Two optical units sit side by side in a fibre module and must not move back when plugs press on them with 5 N each. Datum, in mm: x rearward from the cage stop, z up from the underside.

Their axes are at y ±3.125, z 4.8. Each has a 4.0 flange at x 6.5 to 7.1, a 2.9 groove to 8.3, a second 4.0 flange to 9.7 and a 4.8 can to 13.1 at most. The body already stops the front flanges at x 6.5.

The part enters from below into a space 10.3 wide, above a cover whose inner face reaches z 0.32. The body offers an M1.6 thread at x 8, y 0, in a face at z 3.45; the screw head is 3.0 × 1.6. The circuit board's front edge, at x 15 and z 2.25, also needs support from below. We need 300,000 a year.

One screw has to hold both units, so the part is a saddle that spans them, die cast in zinc and nickel plated. All its hollows open upward or downward, so the die needs no slide.

Ribs 1.15 thick stand in the grooves, directly behind the front flanges. Each flange bears on about 1 mm², so 5 N gives some 5 MPa. The top ends at z 3.35, 0.1 short of the body's face, so that the screw presses the saddles against the flanges.

The head sinks into a recess up to z 2.25, which leaves 1.1 of metal above it. The foot at z 0.5 clears the cover. A tail 6.0 wide runs back to x 15.6 and carries 0.6 of the board's edge at z 2.25.

CAD program (OpenSCAD, mm):

```openscad
// Optic retainer. Cap that one screw draws against the flanges of both optics, CLAMP_GAP short of the body.
//
// Its ribs stand in the optics' grooves, and its tail carries the board's front edge from below.

$fn = 96;
eps = 0.01;

PORT_PITCH = 6.25;
PORT_Y = [PORT_PITCH / 2, -PORT_PITCH / 2];
AXIS_Z = 4.8;  // optical axes
DRAFT = 1.0;
CORE_DRAFT = 1.5;
PLAY = 0.05;
BOARD_Z = 2.25;
BOARD_X = 15.0;
SCREW_HOLE = 1.8;
BARREL_D = 2.9;
FLANGE_D = 4.0;
CAN_D = 4.8;
FLANGE_X = 6.5;
GROOVE_X = 7.1;
GROOVE_END = 8.3;
CAN_X = 9.7;
TOSA_END = 13.1;
RETAINER_Z = 0.5;
RETAINER_END = 11.2;
RETAINER_W = 10.0;
REST_W = 6.0;
REST_L = 0.6;
CLAMP_X = 8.0;
CLAMP_Z = 2.25;
SADDLE_Z = 3.45;
CLAMP_GAP = 0.1;
COUNTERBORE = 3.3;

// A block that has its full size at z0 and narrows toward z1.
module tapered(x0, x1, width, z0, z1, radius, angle) {
    h = z1 - z0;
    hull()
        for (x = [x0 + radius, x1 - radius], y = [-1, 1] * (width / 2 - radius))
            translate([x, y, z0])
                cylinder(h = h, r1 = radius, r2 = radius - h * tan(angle));
}

seats = [
    [FLANGE_X, GROOVE_X, FLANGE_D],
    [GROOVE_X - eps, GROOVE_END, BARREL_D + 0.2],
    [GROOVE_END - PLAY, CAN_X, FLANGE_D],
    [CAN_X - 0.2, TOSA_END + 0.4, CAN_D + 0.2]
];

module seat(x0, x1, diameter) {
    for (y = PORT_Y)
        translate([x0, y, AXIS_Z])
            rotate([0, 90, 0])
                cylinder(h = x1 - x0, d = diameter);
}

// Slot that is open at the front and narrows toward the screw's seat.
module counterbore() {
    h = CLAMP_Z - RETAINER_Z;
    slope = tan(CORE_DRAFT);
    hull()
        for (x = [2 * FLANGE_X - CLAMP_X, CLAMP_X])
            translate([x, 0, RETAINER_Z - eps])
                cylinder(h = h + eps,
                         r1 = COUNTERBORE / 2 + eps * slope,
                         r2 = COUNTERBORE / 2 - h * slope);
}

module screw_hole() {
    translate([CLAMP_X, 0, 0])
        cylinder(h = SADDLE_Z, d = SCREW_HOLE);
}

module retainer() {
    difference() {
        union() {
            tapered(FLANGE_X, RETAINER_END, RETAINER_W, RETAINER_Z, SADDLE_Z - CLAMP_GAP, 0.3, DRAFT);
            tapered(CAN_X, BOARD_X + REST_L, REST_W, RETAINER_Z, BOARD_Z, 0.3, DRAFT);
        }
        for (s = seats)
            seat(s[0], s[1], s[2]);
        counterbore();
        screw_hole();
    }
}

retainer();
```
